Fitted to every servo we ship (20,000 a year), this output arm turns 0.88 N m at stall into a pull on link balls set anywhere from 8 to 13 mm from the axis, on either side of the servo. It sits on a 25-tooth spline, 5.9 mm across and 3 mm long, with the shaft's end as datum; an M2.5 x 5 screw with a head 4.5 mm across holds it from above, and the servo's roof lies 3 mm below the datum. Buyers change it by hand and want a choice of radii without a second part.

I put four arms on one hub, two short and two long, with holes at 6, 8.4, 10.8 and 13.2 on one pair and 6.7, 9.3, 11.9 and 14.5 on the other. Together they give eight radii. A quarter turn isn't a whole number of the 25 teeth, so each next arm also lands a quarter tooth, 3.6 degrees, further on.

PA6-GF30 is stiff enough and moulds the spline directly. The arms are 1.6 thick and narrow from 8 to 4.2. At stall, 61 N at the outermost hole bends the section at the innermost one with about 45 MPa.

The socket is 2.7 deep, which keeps the hub 0.3 off the roof. It is 0.02 tight on the teeth's flanks, for a push fit without play. A recess lets the screw's head in by 0.8 and leaves 0.9 of nylon to clamp.

CAD program (FreeCAD, mm):

```python
"""Four-arm horn. The hub's mouth is at z = 0; the shaft's end, the datum, is at z = 2.7."""

import math
import FreeCAD as App
import Part
from FreeCAD import Vector

# 25T servo spline
SPLINE_MODULE, SPLINE_TEETH, SPLINE_THINNING, SPLINE_PRESSURE_ANGLE, SPLINE_D = 0.22, 25, 0.015, 30, 5.9
PITCH_R = SPLINE_MODULE * SPLINE_TEETH / 2
BASE_R = PITCH_R * math.cos(math.radians(SPLINE_PRESSURE_ANGLE))

HORN_H, HORN_T, HUB_D, SOCKET_DEPTH, SOCKET_MINOR_D = 4.4, 1.6, 8.2, 2.7, 5.3
SOCKET_PLAY, SOCKET_GRIP = 0.02, 0.02     # clear of the spline's tips, and tight on each tooth's flanks: a push fit
HORN_HOLE_D, HORN_BORE_D, RECESS_D, RECESS_DEPTH = 1.3, 2.7, 4.7, 0.8
CROWN_D0, CROWN_D1, CROWN_DEPTH, CROWN_RIBS, CROWN_RIB_W = 5.6, 7.2, 0.4, 8, 0.35
HUB_BLEND = 0.3
SHORT_ARM = (15.4, 8, 4.2, (6, 8.4, 10.8, 13.2))    # reach, root, tip, holes
LONG_ARM = (17, 8, 4.2, (6.7, 9.3, 11.9, 14.5))
ARM_FILLET, HORN_TURN = 2, -3             # the arms stand this far off the spline's first tooth
ORIGIN, Z_AXIS = Vector(0, 0, 0), Vector(0, 0, 1)


def polar(r, angle):
    return r * math.cos(angle), r * math.sin(angle)


def half_tooth(r):
    """Half the angle that an involute tooth spans at radius r; radial inside the base circle."""
    alpha = math.radians(SPLINE_PRESSURE_ANGLE)
    here = math.acos(BASE_R / max(r, BASE_R))
    thickness = SPLINE_MODULE * math.pi / 2 - SPLINE_THINNING
    return thickness / (2 * PITCH_R) + math.tan(alpha) - alpha - math.tan(here) + here


def teeth(tip, root, play=0):
    """A toothed outline at z = 0, with its first tooth on +x and flat roots."""
    middle = 0.55 * root + 0.45 * tip
    step, edges = 2 * math.pi / SPLINE_TEETH, []

    def at(r, side, tooth):
        return Vector(*polar(r, tooth * step + side * (half_tooth(r) + play / r)), 0)

    for k in range(SPLINE_TEETH):
        edges += [
            Part.Arc(at(root, -1, k), at(middle, -1, k), at(tip, -1, k)).toShape(),
            Part.Arc(at(tip, -1, k), at(tip, 0, k), at(tip, 1, k)).toShape(),
            Part.Arc(at(tip, 1, k), at(middle, 1, k), at(root, 1, k)).toShape(),
            Part.Arc(at(root, 1, k), at(root, 0, k + 0.5), at(root, -1, k + 1)).toShape(),
        ]
    return Part.Face(Part.Wire(edges))


def rim(shape, z, d):
    """The round edge of diameter d about the axis at height z."""
    return [e for e in shape.Edges if isinstance(e.Curve, Part.Circle)
            and abs(2 * e.Curve.Radius - d) < 0.02 and (e.Curve.Center - Vector(0, 0, z)).Length < 1e-3]


arms = [SHORT_ARM, LONG_ARM] * 2
arm_z = HORN_H - HORN_T

# Star of arms
blades = []
for k, (reach, root, tip, holes) in enumerate(arms):
    centre = reach - tip / 2
    lean = math.acos((root - tip) / 2 / centre)
    (x0, y0), (x1, y1) = polar(root / 2, lean), polar(tip / 2, lean)
    a, b = Vector(x0, -y0, arm_z), Vector(centre + x1, -y1, arm_z)
    c, d = Vector(centre + x1, y1, arm_z), Vector(x0, y0, arm_z)
    outline = Part.Wire([
        Part.LineSegment(a, b).toShape(),
        Part.Arc(b, Vector(reach, 0, arm_z), c).toShape(),
        Part.LineSegment(c, d).toShape(),
        Part.LineSegment(d, a).toShape(),
    ])
    blade = Part.Face(outline).extrude(Vector(0, 0, HORN_T))
    blades.append(blade.rotated(ORIGIN, Z_AXIS, HORN_TURN + k * 360 / len(arms)))
horn = Part.makeCylinder(HUB_D / 2, HORN_T, Vector(0, 0, arm_z)).multiFuse(blades).removeSplitter()

# The upright edges nearest the axis are the corners between the arms
upright = [e for e in horn.Edges if abs(e.CenterOfMass.z - (arm_z + HORN_T / 2)) < 1e-3]
upright.sort(key=lambda e: math.hypot(e.CenterOfMass.x, e.CenterOfMass.y))
horn = horn.makeFillet(ARM_FILLET, upright[:len(arms)])
horn = horn.makeChamfer(0.15, [e for e in horn.Edges if e.CenterOfMass.z > HORN_H - 1e-3])

# Hub
horn = horn.fuse(Part.makeCylinder(HUB_D / 2, arm_z)).removeSplitter()
horn = horn.makeChamfer(0.3, rim(horn, 0, HUB_D))
horn = horn.makeFillet(HUB_BLEND, rim(horn, arm_z, HUB_D))

# Splined socket with a tapered mouth, and the screw's bore
socket = teeth(SPLINE_D / 2 + SOCKET_PLAY, SOCKET_MINOR_D / 2, play=-SOCKET_GRIP / 2)
horn = horn.cut(socket.extrude(Vector(0, 0, SOCKET_DEPTH)))
horn = horn.cut(Part.makeCone(SPLINE_D / 2 + 0.1, SOCKET_MINOR_D / 2 - 0.1, 0.4))
horn = horn.cut(Part.makeCylinder(HORN_BORE_D / 2, HORN_H))

# Holes along the arms
drills = []
for k, (reach, root, tip, holes) in enumerate(arms):
    angle = math.radians(HORN_TURN + k * 360 / len(arms))
    for r in holes:
        drills.append(Part.makeCylinder(HORN_HOLE_D / 2, HORN_T, Vector(*polar(r, angle), arm_z)))
horn = horn.cut(drills)

# Screw recess inside a ribbed crown
horn = horn.cut(Part.makeCylinder(RECESS_D / 2, RECESS_DEPTH, Vector(0, 0, HORN_H - RECESS_DEPTH)))
crown_z = HORN_H - CROWN_DEPTH
crown = Part.makeCylinder(CROWN_D1 / 2, CROWN_DEPTH, Vector(0, 0, crown_z))
crown = crown.cut(Part.makeCylinder(CROWN_D0 / 2, CROWN_DEPTH, Vector(0, 0, crown_z)))
rib_l = CROWN_D1 - CROWN_D0 + 1
rib = Part.makeBox(rib_l, CROWN_RIB_W, CROWN_DEPTH, Vector((CROWN_D0 - rib_l) / 2, -CROWN_RIB_W / 2, crown_z))
crown = crown.cut([rib.rotated(ORIGIN, Z_AXIS, k * 360 / CROWN_RIBS) for k in range(CROWN_RIBS)])
horn = horn.cut(crown.rotated(ORIGIN, Z_AXIS, HORN_TURN))

result = horn.removeSplitter()
Part.show(result)
```
